Design the piece that passes a pump rod's movement to its pilot valve. The rod has a 10 mm waist, 20.5 mm long between 15.9 mm shoulders, and the piece needs 12.5 mm of play between them. When pushed, it moves 4 mm along the rod between two rest positions. From the rod's axis, sprung detents face it 9.5 mm to each side, about 24 mm high and centred on the axis; each has two 45 degree vees, 2 mm deep and 4 mm apart. Below, a slide has a 25 x 8.2 mm nest from 30.9 to 34.4 mm under the axis, and a spring of 4.6 mm diameter, 12.9 mm long when fitted, stands on the nest's floor to press the slide down. The room is a 25 mm bore, closed 13 mm above the axis, and the piece goes in from below with the rod in place. It shifts about 600 times a minute in damp air at up to 55 °C. 1,000 a year.

The piece takes a knock from the rod at every shift and rubs on the detents, so I choose PA12, which is tough and runs dry. At 1,000 a year it is milled; a mould wouldn't pay back.

PA6 is also tough and runs dry, but in damp air it can take up some 9% of water and grow by 2 to 2.5%, which is 0.16 to 0.2 mm on the 8 mm thickness; the 8.2 mm nest leaves only 0.2 mm, so the foot could bind and hold the slide off its seat. PA12 grows by less than 0.5%, or 0.04 mm, so at least 0.16 mm of play remains.

Thickness follows from the play: 20.5 - 12.5 = 8 mm. A slot 10.4 mm wide, open at the top, lets the fork rise over the 10 mm waist from below.

The body is 15 mm wide, with a 45 degree ridge on each side that reaches 11.5 mm from the axis, the bottom of the detents' vees. The ridges run the full height, so the section is one simple hexagon, and they thicken the prongs from 2.3 mm at the faces to 6.3 mm in the middle.

The foot ends 33.5 mm below the axis, 0.9 mm above the nest's floor, so the slide can settle on its own seat. A socket, 5 mm across and 12 mm deep, holds the spring.

The part in FreeCAD (millimetres):

```python
"""Fork, of PA12, which hardly swells in damp air."""

import FreeCAD as App
import Part
from FreeCAD import Vector

FORK_T, FORK_W, FORK_RIDGE, FORK_TOP, FORK_FOOT, FORK_GAP, FORK_SOCKET, FORK_SOCKET_DEEP = 8, 15, 4, 12, -33.5, 10.4, 5, 12
CREST = FORK_W / 2 + FORK_RIDGE

r = FORK_GAP / 2
left, right = Vector(-r, -FORK_T, 0), Vector(r, -FORK_T, 0)
top_left, top_right = Vector(-r, -FORK_T, 2 * FORK_TOP), Vector(r, -FORK_T, 2 * FORK_TOP)
slot_wire = Part.Wire([
    Part.Arc(left, Vector(0, -FORK_T, -r), right).toShape(),
    Part.LineSegment(right, top_right).toShape(),
    Part.LineSegment(top_right, top_left).toShape(),
    Part.LineSegment(top_left, left).toShape(),
])
slot = Part.Face(slot_wire).extrude(Vector(0, 2 * FORK_T, 0))

points = [
    Vector(s * x, s * y, FORK_FOOT)
    for s in (1, -1)
    for x, y in ((FORK_W / 2, -FORK_T / 2), (CREST, 0), (FORK_W / 2, FORK_T / 2))
]
fork = Part.Face(Part.makePolygon(points + points[:1])).extrude(Vector(0, 0, FORK_TOP - FORK_FOOT))
socket = Part.makeCylinder(FORK_SOCKET / 2, FORK_SOCKET_DEEP, Vector(0, 0, FORK_FOOT))
fork = fork.cut(slot).cut(socket)

result = fork
Part.show(result)
```
